We need the top and rear closure of a plug-in supply, 60,000 a year. Datum: x back from the front panel, y from the right side, z from the underside.

The tray's right wall is 1 thick and rises to z 40; its left wall's outside is y 85.3. Both walls run back to x 186, but only to x 184.9 between z 11 and 36.5, where the rear closure may lie across their ends. Supports lie at z 39. M3 screws: top (13.3,5.6), (62,5.6), (139,5.6), (-0.4,36.7); left side z 33, x 60 and 165. The bay is 87 x 40.6.

A fan fills the height at x -5 to 23, y 42.8 to 82.8. Behind it, foam 4.5 thick on a plate at x 24 wants about 30% squeeze. Air, 2.4 l/s, enters at the rear, x 186; keep out a 12 mm finger. A card 1.6 thick leaves there, top at z 6.6. A bay key 3.5 wide, 4 deep, reaches 10 forward at y 72. Two earthing springs, 4.6 wide, clip around bridges 8.6 long at x 35, y 53.3 and 71.3. Labels: 116 x 47 and 33 x 11.5, 0.1 thick.

Top, left skirt and rear grille are one piece of 1 mm galvanised steel from a progressive die, so the case needs no separate rear panel.

The fan's cut-out ends at x 27.2, which leaves the foam 3.2 mm and squeezes it by 29%. The grille has 52 vents of 4.8 x 5, about 1,240 mm² in all, so 2.4 l/s enters at 2 m/s and no finger follows. Below them a 5 mm lip turns inward, stiffens the edge and clears the card by 2 mm.

The bay has only 0.6 mm to spare above, so nothing rigid may stand up. Screw seats are countersunk, and both labels lie in panels sunk 0.3. The key gets a notch 4 wide and 10.6 long, which runs down the rear into a vent. Pairs of slots, 1.7 x 5, leave the bridges for the earthing springs.

The skirt reaches down to z 28, far enough to take the two side screws into the wall behind it.

The part in CadQuery (millimetres):

```python
"""Cover."""

import cadquery as cq

LENGTH, WIDTH, HEIGHT = 186, 86.3, 40  # as high as its fan, so that both pass the bay's mouth
T, R = 1, 1  # sheet, inside radius of its bends
BEND = R + T
ROOF = HEIGHT - T  # underside of the cover
FAR = WIDTH - T  # outside of the base's far wall
RELIEF = 1.6
COVER_EDGE = T + 0.2
PANEL_TAB = (12, 30)
NOSE_X = -5.5
NOSE_Y = 32.5
NOSE_MID = 36.7
EDGE_SCREWS = [(x, 5.6) for x in (13.3, 62, 139)]
NOSE_SCREW = (-0.4, NOSE_MID)
SKIRT_Z, SKIRT_SCREWS = 28, [(60, 33), (165, 33)]  # x, z
SEAT_D, SEAT_DEPTH = 5.9, 0.7  # coined countersinks of the cover screws
KEY_X, KEY_Y, KEY_W, KEY_EYE = 177.4, 72, 4, 6.5  # keying notch
VENT, VENT_PITCH, VENTS, VENT_AT = (4.8, 5), (6, 6.3), (13, 4), (42, 24.3)
GRILLE_Z, GRILLE_LIP, GRILLE_WINGS = 8.6, 5, (11.5, 36)  # its wings bear on the ends of the walls
RATING_LABEL = (101, 58.3, 116, 47)
TEST_LABEL = (39.4, 24.3, 33, 11.5)
RECESS, RECESS_RIM, RECESS_R = 0.3, 0.4, 1.5  # the labels lie in sunk panels, clear of the bay's roof
FAN_DEPTH = 28
FAN_X = -5
BRACKET_X = FAN_X + FAN_DEPTH
SEAL_GAP = 3.2
CUTOUT_X, CUTOUT_Y = BRACKET_X + T + SEAL_GAP, (41.5, 83.3)
FINGER_X, FINGER_Y = 35, [53.3, 71.3]
BRIDGE, SLOT_L, SLOT_W = 8.6, 1.7, 5
BOARD_Y = (4.5, 81)


def block(x0, x1, y0, y1, z0, z1):
    return cq.Workplane("XY", origin=(x0, y0, z0)).box(x1 - x0, y1 - y0, z1 - z0, centered=False)


def fold(outside, inside, bend):
    """Bent sheet between two blocks, both rounded at the bend."""
    return block(*outside).edges(bend).fillet(BEND).cut(block(*inside).edges(bend).fillet(R))


SEAT_HOLE = SEAT_D - 2 * SEAT_DEPTH
RECESSES = [(x, y, length + 2 * RECESS_RIM, width + 2 * RECESS_RIM) for x, y, length, width in (RATING_LABEL, TEST_LABEL)]

front = NOSE_X + T
cover = (
    cq.Workplane("XY", origin=(0, 0, ROOF))
    .polyline([(0, COVER_EDGE), (LENGTH - BEND, COVER_EDGE), (LENGTH - BEND, CUTOUT_Y[1]), (CUTOUT_X, CUTOUT_Y[1]),
               (CUTOUT_X, CUTOUT_Y[0]), (front, CUTOUT_Y[0]), (front, NOSE_Y + 0.4), (COVER_EDGE, NOSE_Y + 0.4),
               (COVER_EDGE, PANEL_TAB[0] - RELIEF), (0, PANEL_TAB[0] - RELIEF)])
    .close()
    .extrude(T)
    .edges("|Z and <X")
    .fillet(1)
)
skirt = fold(
    (front, LENGTH - BEND - 1, CUTOUT_Y[1], WIDTH, SKIRT_Z, HEIGHT),
    (front, LENGTH - BEND - 1, CUTOUT_Y[1], FAR, SKIRT_Z, ROOF),
    ">Y and >Z",
)
cover = cover.union(skirt)

# the grille, with a stiff lip below; the keying notch runs down into one of its vents
grille_top = fold(
    (LENGTH - BEND - 1, LENGTH, COVER_EDGE, CUTOUT_Y[1], GRILLE_WINGS[1], HEIGHT),
    (LENGTH - BEND - 1, LENGTH - T, COVER_EDGE, CUTOUT_Y[1], GRILLE_WINGS[1], ROOF),
    ">X and >Z",
)
grille = block(LENGTH - T, LENGTH, 0, FAR, *GRILLE_WINGS)
lip = fold(
    (LENGTH - GRILLE_LIP, LENGTH, *BOARD_Y, GRILLE_Z, GRILLE_WINGS[0]),
    (LENGTH - GRILLE_LIP, LENGTH - T, *BOARD_Y, GRILLE_Z + T, GRILLE_WINGS[0]),
    ">X and <Z",
)
cover = cover.union(grille_top).union(grille).union(lip)
vents = (
    cq.Workplane("YZ", origin=(LENGTH - T, *VENT_AT))
    .rarray(*VENT_PITCH, *VENTS)
    .rect(*VENT)
    .extrude(T)
    .edges("|X")
    .fillet(0.5)
)
cover = cover.cut(vents)
cover = cover.cut(block(KEY_X, LENGTH, KEY_Y - KEY_W / 2, KEY_Y + KEY_W / 2, GRILLE_WINGS[1] - 1, HEIGHT))
key_eye = cq.Workplane("XY", origin=(KEY_X, KEY_Y, ROOF)).slot2D(KEY_EYE, KEY_W, 90).extrude(T)
finger_slots = (
    cq.Workplane("XY", origin=(FINGER_X, 0, ROOF))
    .pushPoints([(side * (BRIDGE + SLOT_L) / 2, y) for y in FINGER_Y for side in (-1, 1)])
    .rect(SLOT_L, SLOT_W)
    .extrude(T)
)
cover = cover.cut(key_eye).cut(finger_slots)

for x, y, length, width in RECESSES:
    panel = (
        cq.Workplane("XY")
        .box(length + 2 * RECESS, width + 2 * RECESS, T, centered=(True, True, False))
        .edges("|Z")
        .fillet(RECESS_R + RECESS)
        .edges("<Z")
        .chamfer(RECESS)
    )
    cover = cover.union(panel.translate((x, y, ROOF - RECESS)))
    cover = cover.cut(panel.translate((x, y, HEIGHT - RECESS)))

cover = (
    cover.copyWorkplane(cq.Workplane("XY", origin=(0, 0, HEIGHT)))
    .pushPoints(EDGE_SCREWS + [NOSE_SCREW])
    .cskHole(SEAT_HOLE, SEAT_D, 90)
)
cover = (
    cover.copyWorkplane(cq.Workplane("ZX", origin=(0, WIDTH, 0)))
    .pushPoints([(z, x) for x, z in SKIRT_SCREWS])
    .cskHole(SEAT_HOLE, SEAT_D, 90)
)

result = cover
```
